An infrared emitter shines up through a code disc from a pocket in an aluminium casting. Neither its metal can nor its legs may touch that casting; that is this part's job.

Datum: the centre of the pocket's floor, z up, in mm. The pocket is 9.1 across and 8 deep, with a 5.5 wide opening toward −x. The emitter has a flange 5.5 across and 0.5 thick, with a tab 1 wide at 45° that reaches 3.75 from the centre. Its can is 4.7 across; with the flange it is 5.5 high. Two legs, 0.45 thick and 2.54 apart, drop 2 below the flange, turn out through the opening to x −7.4 and rise to a circuit board.

The disc turns at z 11; keep the can at least 1 below it. The emitter is bonded in, and so is this part. It gets warm beside the motor. 10,000 a year.

An insulator this small, with a stepped inside, is injection moulded. PBT with 30% glass keeps its shape beside a warm motor.

It is a round plug, 9 mm across at the foot and 8 mm high. The foot slips into the pocket with 0.05 mm all round, and 0.5° of draft lets the part leave the mould.

The emitter's flange rests on a ledge at z 4. The can then ends at z 9.5, which is 1.5 mm under the disc. The bore round the flange is 5.9 mm, with a 1.4 mm notch for the tab.

Below the ledge, a trough 3.6 mm wide leads the legs out to −x, with 0.3 mm on each side. Its 1 mm floor lies between them and the metal. All these openings face up, so the mould needs no slide.

The part in CadQuery (millimetres):

```python
"""Emitter holder."""

import math
import cadquery as cq

DRAFT = 1  # degrees, on the openings inside
MOULD_DRAFT = 0.5
HOLDER_D, HOLDER_H, HOLDER_FLOOR, HOLDER_LEDGE, HOLDER_BORE, HOLDER_SLOT, HOLDER_NOTCH = 9, 8, 1, 4, 5.9, 3.6, 1.4


def slope(height, angle):
    """What a diameter loses over that height of draft."""
    return 2 * height * math.tan(math.radians(angle))


def holder_cores():
    """The room for the emitter's flange and tab, and the trough for its legs."""
    # All three run out past the top of the holder
    ledge = cq.Plane(origin=(0, 0, HOLDER_LEDGE), xDir=(1, 1, 0), normal=(0, 0, 1))
    notch_length = HOLDER_D / 2 + 1
    flange = cq.Workplane(ledge).circle(HOLDER_BORE / 2).extrude(HOLDER_H, taper=-DRAFT)
    tab = (
        cq.Workplane(ledge)
        .center(notch_length / 2, 0)
        .rect(notch_length, HOLDER_NOTCH)
        .extrude(HOLDER_H, taper=-DRAFT)
    )
    trough = (
        cq.Workplane("XY", origin=(-HOLDER_D / 4, 0, HOLDER_FLOOR))
        .slot2D(HOLDER_D / 2 + HOLDER_SLOT, HOLDER_SLOT)
        .extrude(HOLDER_H, taper=-DRAFT)
    )
    return flange, tab, trough


holder = (
    cq.Workplane("XZ")
    .polyline([
        (0, 0),
        (HOLDER_D / 2, 0),
        ((HOLDER_D - slope(HOLDER_H, MOULD_DRAFT)) / 2, HOLDER_H),
        (0, HOLDER_H),
    ])
    .close()
    .revolve(360, (0, 0, 0), (0, 1, 0))
)
for core in holder_cores():
    holder = holder.cut(core)

result = holder
```
